- Fuselage frame behind the wing joint of a survey drone. It takes load from two wing carriers into the shells.
- Datum: x from the centreline, z up from the shells' seam; the front face is at y = 170.
- Shells' inside at the rear face, the smaller one: about 101 mm half width, 96 below and 90 above the seam.
- Wing carriers: tabs 3 mm wide and 20 high at x = ±62, z = 22.
- Electronics deck behind: two tabs 20 wide and 3 high at x = ±12, z = -18.5.
- Along the seam on each side: a longeron 15.3 mm wide and 4 thick, and a glass tape 25 mm high.
- Leads pass above the deck, below it at z = -46 to -56, and along the left wall at x = -81, z = 14 to 22.
- Worst load: both rear lift rotors at full thrust with the front pair idle, 400 N vertically, half at each carrier.
- 60 a year.

Each carrier brings 200 N onto a 3 x 20 mm tab. In a 3 mm plate the sides and ends of the slot are glued as well, so the joint does not rest on one edge. I use laser-cut, sealed plywood: it glues to everything round it, and all the slots come from one cut.

The outline follows the shells' inside with 0.1 mm for glue and is taken at the rear face, so the frame seats without forcing the shells apart.

Three kinds of window save mass and pass the leads. The upper one is 104 x 76 mm and the lower one 110 x 48, which leaves a 24 mm beam across for the deck's tabs. Small 20 x 22 mm windows at x = ±81 take the wall leads. Beside each carrier slot 8.4 mm of wood remains on the inside and 7.4 mm on the outside.

Slots are 0.2 mm over their tabs. The side notches clear longeron and tape.

CAD program (OpenSCAD, mm):

```openscad
// Spar frame, lying flat: its y is the height above the seam, and its z runs forward from the rear face.

$fn = 96;

PLY = 3;
FULL_TOP = 2.2;
FULL_BELLY = 2.6;
FLANK_LEAN = 0.04;
DECK_Z = -17;
CARRIER_X = 62;
TAB = 20;
LONGERON_T = 4;
SEAM_TAPE = 25;

// outline of the frame, clear of the skin
half = 100.71;
depth = 95.809;
height = 89.737;

seat = 84.75;  // inner edge of the longerons
tape = 99.02;  // inner face of the seam tape
eps = 0.01;

function tab_slot(z, x = 30) = [x, z - PLY / 2, TAB, PLY];

CARRIER_SLOT = [CARRIER_X, 22, PLY, TAB];
SIDE_WINDOW = [81, 18, 20, 22];
windows = [[0, 32, 104, 76], [0, -54, 110, 48], SIDE_WINDOW];
slots = [tab_slot(DECK_Z, 12), CARRIER_SLOT];
thick = PLY;

// Angle 0 is the right flank, 90 the spine, -90 the keel.
function skin_point(angle) =
    let (
        full = sin(angle) >= 0 ? FULL_TOP : FULL_BELLY,
        high = sin(angle) >= 0 ? height : depth,
        reach = pow(pow(abs(cos(angle)), full) + pow(abs(sin(angle)), full), -1 / full),
        z = high * sin(angle) * reach
    )
    [(half - FLANK_LEAN * abs(z)) * cos(angle) * reach, z];

module both_sides(x, z) {
    for (side = [-1, 1])
        translate([side * x, z])
            children();
}

module rounded_window(width, height) {
    r = min(width, height, 28) / 2 - 1;
    offset(r = r)
        square([width - 2 * r, height - 2 * r], center = true);
}

difference() {
    linear_extrude(thick)
        polygon([for (angle = [0:359]) skin_point(angle)]);

    translate([0, 0, -eps])
        linear_extrude(thick + 2 * eps) {
            // longerons
            both_sides(seat + 19.8, 0)
                square([40, LONGERON_T + 0.2], center = true);

            // seam tape
            both_sides(tape + 20, 0)
                square([40, SEAM_TAPE + 2], center = true);

            for (w = windows)
                both_sides(w[0], w[1])
                    rounded_window(w[2], w[3]);

            for (s = slots)
                both_sides(s[0], s[1])
                    square([s[2] + 0.2, s[3] + 0.2], center = true);
        }
}
```
